- Carries a microscope's stage and condenser on the focus slide, and rises and falls with them. Friction alone keeps them from sinking, so weight counts.
- Measure forward from the slide's face, and down from the stage's underside.
- Focus slide: 13.7 mm wide, from 7.5 mm above the stage's underside to 64 mm below.
- Stage: a flat plate, starting 3.6 mm forward. The light axis is 60.3 mm forward.
- Condenser guide: a bar 13.9 mm wide, its back 10.3 mm forward, from 8.5 to 64 mm down. The condenser's fork slides on it and must be stopped when its top is 8 mm down. The condenser's flange then reaches back to 28.3 mm forward.
- Lower stop: this part lands in a recess in the base, 37.7 x 11.6 mm at its floor, when 72 mm of height is left under the stage. The floor starts 0.55 mm behind the slide's face.
- Loads: 25 N on the light axis; about 150 N at the lower stop (estimate).
- 20,000 a year; ethanol splashes.

Friction has to hold whatever this part weighs, so it is aluminium, die-cast and hollowed from behind. Back, front and top are then milled square to each other; otherwise the stage would tilt to the light axis.

It is an upright with a shelf. The upright is 36 mm wide and 10.3 mm thick, to fit the base's recess, and its foot is the lower stop. Two pockets leave a 3.2 mm front wall and a central rib, which takes the two M4 screws into the slide.

The shelf is 56 mm wide, so the four stage screws stand outside the upright, where a key reaches them from below. It is 8 mm thick, which makes its underside the condenser's upper stop. It ends 27.3 mm forward, 1 mm short of the condenser's flange.

Strength is ample. At the rear stage screws the hollow shelf has a section modulus of about 480 mm³: 25 x 46.5 / 480 = 2.4 MPa. The upright works harder at the upper M4 screw, where about 210 mm³ is left: 25 x 54 / 210 = 6.4 MPa, against the 160 MPa or so at which die-cast aluminium yields. Casting sets the walls, not load.

The model, in CadQuery:

```python
"""Stage bracket.

x runs forward from the light axis and z up from the table:
the slide's face is at x = -60.3, the stage's underside at z = 135.5.
"""

import math
import cadquery as cq

STOCK = 0.4
DECK = 61
ARM_FRONT = -60.5
SLIDE_FACE = ARM_FRONT + 0.2
BRACKET_SCREWS = (86, 110)
BRACKET_FOOT = DECK + 2.5
LOWER_Z = (135.5, 142.5)
STAGE_SCREWS = [(x, y) for x in (-46.5, -37) for y in (-24.5, 24.5)]
BRACKET_FACE, BRACKET_FLANGE = -50, 127.5
CARRIER_SCREWS = (77.7, 120)


def pad(y0, y1, z0, z1, r, start, end, draft):
    """A rounded rectangle drawn out along x from start to end; it narrows by draft on the way."""
    width, height, length = y1 - y0, z1 - z0, end - start
    inset = length * math.tan(math.radians(draft))
    base = cq.Sketch().rect(width, height).vertices().fillet(r)
    tip = cq.Sketch().rect(width - 2 * inset, height - 2 * inset).vertices().fillet(r - inset)
    return (
        cq.Workplane("YZ", origin=(start, (y0 + y1) / 2, (z0 + z1) / 2))
        .placeSketch(base, tip.moved(cq.Location((0, 0, length))))
        .loft()
    )


def pocket(y0, y1, z0, z1, r, start, end, draft=3):
    """A cored pocket with a rounded floor."""
    return pad(y0, y1, z0, z1, r, start, end, draft).faces(">X").edges().fillet(0.8)


def block(x0, x1, z0, z1):
    return cq.Workplane("XY", origin=(x0, -30, z0)).box(x1 - x0, 60, z1 - z0, centered=False)


def bracket_casting():
    back = SLIDE_FACE - STOCK
    casting = pad(-18, 18, BRACKET_FOOT, LOWER_Z[0] - 2, 1, back, BRACKET_FACE + STOCK, 1)
    casting = casting.union(pad(-28, 28, BRACKET_FLANGE - 0.75, LOWER_Z[0] + 0.75, 1.5, back, -33, 1))
    for side in (-1, 1):
        casting = casting.cut(pocket(side * 9.3 - 5.7, side * 9.3 + 5.7, 67, 126, 2, back, BRACKET_FACE - 3.2))
    return casting.cut(pocket(-21, 21, 129.2, 133.6, 1.8, back, -45, 2))


bracket = (
    bracket_casting()
    .intersect(block(SLIDE_FACE, 0, DECK, LOWER_Z[0]))
    .cut(block(BRACKET_FACE, 0, DECK, BRACKET_FLANGE))
)

front = cq.Workplane("YZ", origin=(BRACKET_FACE, 0, 0))
top = cq.Workplane("XY", origin=(0, 0, LOWER_Z[0]))

bracket = bracket.copyWorkplane(front).pushPoints([(0, z) for z in BRACKET_SCREWS]).cskHole(4.5, 9.2, 90)
bracket = bracket.copyWorkplane(front).pushPoints([(0, z) for z in CARRIER_SCREWS]).hole(2.5)
bracket = bracket.copyWorkplane(top).pushPoints(STAGE_SCREWS).hole(3.4)

result = bracket
```
